Two upright plates, each 6 mm thick, carry the arm drives of a small crawling robot. Their inner faces must stay 55 mm apart and parallel at the chest, where each plate has a 10 mm reamed hole on a common axis. The plates are joined elsewhere only at the hips, so a knock of 100 N on an arm puts up to about 240 N along this axis. The nearest servo ends 20 mm from the axis. The technician reaches the joint from outside each plate. Two robots are built a year, with one such piece in each.

The piece sets a distance and an alignment, so it is a turned bar with two shoulders. Aluminium 6061 bar of 14 mm is ample: 240 N over 154 mm2 is under 2 MPa. It leaves 13 mm to the servo.

The shoulders stand 55 mm apart and seat on the plates. Beyond each, a 9.97 mm pilot enters the 10 mm hole, so the holes locate the plates and the screws only clamp. The pilots are 5.5 mm long, 0.5 mm less than the plate's thickness. A washer outside therefore presses on the plate and not on the end of the pilot. It is a heavy M5 washer, 15 mm across and 2 mm thick: a plain one is only 10 mm across and would slip into the hole.

Each end is tapped M5, 12 mm deep, with a 0.5 mm chamfer to find the hole. Both ends are alike, so one lathe program serves for both.

The part in FreeCAD (millimetres):

```python
"""Cross tie."""

import FreeCAD as App
import Part
from FreeCAD import Vector

FRAME_FACE, FRAME_T = 33.5, 6
FRAME_IN = FRAME_FACE - FRAME_T
LEAD_IN = 0.5
TIE_D = 14
TIE_PILOT = 10
TIE_PILOT_H = 5.5
TIE_TAP = 12
TIE_DRILL = 16
TIE_PLAY = 0.03

end, pilot = FRAME_IN + TIE_PILOT_H, (TIE_PILOT - TIE_PLAY) / 2
upper = [
    Vector(TIE_D / 2, 0, FRAME_IN),
    Vector(pilot, 0, FRAME_IN),
    Vector(pilot, 0, end - LEAD_IN),
    Vector(pilot - LEAD_IN, 0, end),
    Vector(0, 0, end),
]
lower = [Vector(p.x, 0, -p.z) for p in reversed(upper)]
profile = Part.Face(Part.makePolygon(upper + lower + upper[:1]))
tie = profile.revolve(Vector(0, 0, 0), Vector(0, 0, 1), 360)
for side in (1, -1):
    mouth, inward = Vector(0, 0, side * end), Vector(0, 0, -side)
    tie = tie.cut(Part.makeCylinder(2.5, TIE_TAP, mouth, inward))
    tie = tie.cut(Part.makeCylinder(2.1, TIE_DRILL, mouth, inward))

result = tie
Part.show(result)
```
